- Three of these hold an upper deck above a lower one in a robot's frame. The clear height between the decks is 94 mm.
- Both decks are 6 mm aluminium. Each has two 5.5 mm holes per riser, 20 mm apart, in line across the radius.
- Datum: the line through those holes. The upper deck's inner edge is 19 mm inboard of it.
- 57 mm outboard of the line, a turning drum stands on the upper deck, and its leads hang down through a 24 mm hole. Keep that clear.
- Load on each: 50 N down, acting at the drum.
- Indoor air, with some peroxide mist.
- 900 a year.

The load is small but sits 57 mm to one side, so the riser must resist tilting: 50 N × 57 mm = 2.9 N·m. A foot 20 mm deep tips about its outboard edge, which is 47 mm from the load and 10 mm from the screws, so the two share 50 N × 47 / 10 = 235 N. M5 screws carry that many times over.

A stock 20 x 40 slotted aluminium profile fits. Its two ports are 20 mm apart, like the deck's holes, so nothing is drilled: the bar is sawn to 94 mm and the ports are tapped M5, 16 mm deep, at both ends. The 40 mm side lies along the line of holes.

It reaches only 10 mm inboard, inside the deck's edge, and 10 mm outboard, well short of the drum's leads. The saw cuts set the deck's level, so the three lengths must match.

The model, in CadQuery:

```python
"""Riser."""

import cadquery as cq

PITCH = {3: 0.5, 4: 0.7, 5: 0.8, 6: 1.0}  # ISO coarse threads
DECK_T = 6
LOWER_Z = 264
BAY_DECK_Z = 364
LOWER_TOP = LOWER_Z + DECK_T
PROFILE_W, PROFILE_D, PROFILE_PORTS, PORT_DEPTH = 40, 20, 20, 16  # 20 x 40 profile with 6 mm slots

PORTS = [(-PROFILE_PORTS / 2, 0), (PROFILE_PORTS / 2, 0)]


def profile_section(length):
    slot = (
        cq.Workplane("XY")
        .polyline([(-3.1, 1), (-3.1, -1.8), (-5.5, -1.8), (-5.5, -3.5), (-2.9, -6.1), (2.9, -6.1), (5.5, -3.5), (5.5, -1.8), (3.1, -1.8), (3.1, 1)])
        .close()
        .extrude(length)
    )
    mouths = [(x, side * PROFILE_D / 2, angle) for side, angle in ((1, 0), (-1, 180)) for x, _ in PORTS]
    mouths += [(-PROFILE_W / 2, 0, 90), (PROFILE_W / 2, 0, 270)]

    section = cq.Workplane("XY").rect(PROFILE_W, PROFILE_D).extrude(length).edges("|Z").fillet(1.5)
    for x, y, angle in mouths:
        section = section.cut(slot.rotate((0, 0, 0), (0, 0, 1), angle).translate((x, y, 0)))
    core = (
        cq.Workplane("XY")
        .polyline([(2.7, -8.2), (2.7, -5.6), (6.1, -2.4), (6.1, 2.4), (2.7, 5.6), (2.7, 8.2), (-2.7, 8.2), (-2.7, 5.6), (-6.1, 2.4), (-6.1, -2.4), (-2.7, -5.6), (-2.7, -8.2)])
        .close()
        .extrude(length)
    )
    ports = cq.Workplane("XY").pushPoints(PORTS).circle((5 - PITCH[5]) / 2).extrude(length)
    return section.cut(core).cut(ports)


def profile(length):
    bar = profile_section(length)
    for end in (">Z", "<Z"):
        bar = bar.faces(end).workplane(origin=(0, 0, 0)).pushPoints(PORTS).hole(5, PORT_DEPTH)
    return bar


def make_riser():
    return profile(BAY_DECK_Z - LOWER_TOP)


result = make_riser()
```
